All protective earth wires of the machine meet at one point on the front of its base. Design that point.

It mounts on a painted steel plate 180 mm high, on two M6 threads 24 and 164 mm above the plate's lower edge, one above the other. An opening begins 52 mm to the left of this line and a panel 42 mm to the right.

Three wires of 6 mm² arrive now, with M5 ring lugs 10 mm wide that point left and reach 22 mm from the middle of their hole. They lead to the mains inlet, the power box and the load locks. Customers add more wires later, so give them at least six free places. The circuit is protected at 10 A. The contact faces must stay bare and clean for years in a clean room, without upkeep. One per machine, 60 a year.

Bare metal that never needs cleaning points to stainless 304. It conducts worse than copper, but the path is short and thick: 35 mm between studs through 40 x 6 mm is about 0.1 milliohm, which is nothing beside the wires.

The base has no earth wire of its own, and the bar lies on its paint. Only the two M6 screws earth the base, and paint in their threads could cut it off. So the plate's designer is asked to have both threads plugged over their whole length while the plate is painted. Each screw gets a serrated lock washer of stainless steel under its head, which keeps it tight on the bar.

The bar is laser-cut, 40 x 172 x 6 mm, then tapped. Two 6.6 mm holes 140 mm apart take the M6 screws. Between them are three M5 threads on the centre line, 35 mm apart, so lugs 10 mm wide lie one above the other without touching. Eight more M5 threads stand in two columns 12 mm to each side, set half a step off the first three, for wires to come. Lugs on the right-hand column must point right, where they end 8 mm short of the panel. Pointing left, they would run into those on the left-hand column, and only four places would remain.

In 6 mm each M5 thread has seven turns, so no nuts are needed behind the bar. But the plate closes these threads from behind: a screw that enters by more than 6 mm jams on it and leaves its lug loose. With a lug 1 mm thick and a lock washer of 0.6 mm, M5 x 6 enters by 4.4 mm and is right, and M5 x 8 enters by 6.4 mm and is too long. So each of the eight free threads comes with its own M5 x 6 screw and a serrated lock washer, ready for the customer's lug. For whoever replaces a screw, the laser that cuts the bar also writes "M5 x 6 MAX" on its front, above the upper M6 screw. At 40 mm wide it leaves room for the lugs' barrels on the left and stays clear of the panel.

The part in CadQuery (millimetres):

```python
"""Earth bar. z = 0 lies 76 mm below the plate's lower edge, x = 0 is the line of the two M6 screws, and y = 0 is the bar's back, on the plate."""

import cadquery as cq

PLATE = 6
EARTH_SCREWS = (100, 240)
EARTH_STUDS = (135, 170, 205)
EARTH_SPARES = [(x, 117.5 + 35 * k) for x in (-12, 12) for k in range(4)]
CLEAR = {3: 3.4, 4: 4.5, 5: 5.5, 6: 6.6, 8: 9, 10: 11, 12: 13.5, 16: 17.5, 20: 22}

bar = (
    cq.Workplane("XZ")
    .center(0, sum(EARTH_SCREWS) / 2)
    .rect(40, 172)
    .extrude(PLATE)
    .edges("|Y")
    .fillet(2)
)

bar = (
    bar.copyWorkplane(cq.Workplane("XZ"))
    .pushPoints([(0, z) for z in EARTH_SCREWS])
    .circle(CLEAR[6] / 2)
    .cutBlind(PLATE)
)

# Metric coarse threads, at their major diameter.
bar = (
    bar.copyWorkplane(cq.Workplane("XZ"))
    .pushPoints([(0, z) for z in EARTH_STUDS] + EARTH_SPARES)
    .circle(5 / 2)
    .cutBlind(PLATE)  # closed by the plate behind: the laser writes "M5 x 6 MAX" above the upper M6 hole
)

result = bar
```
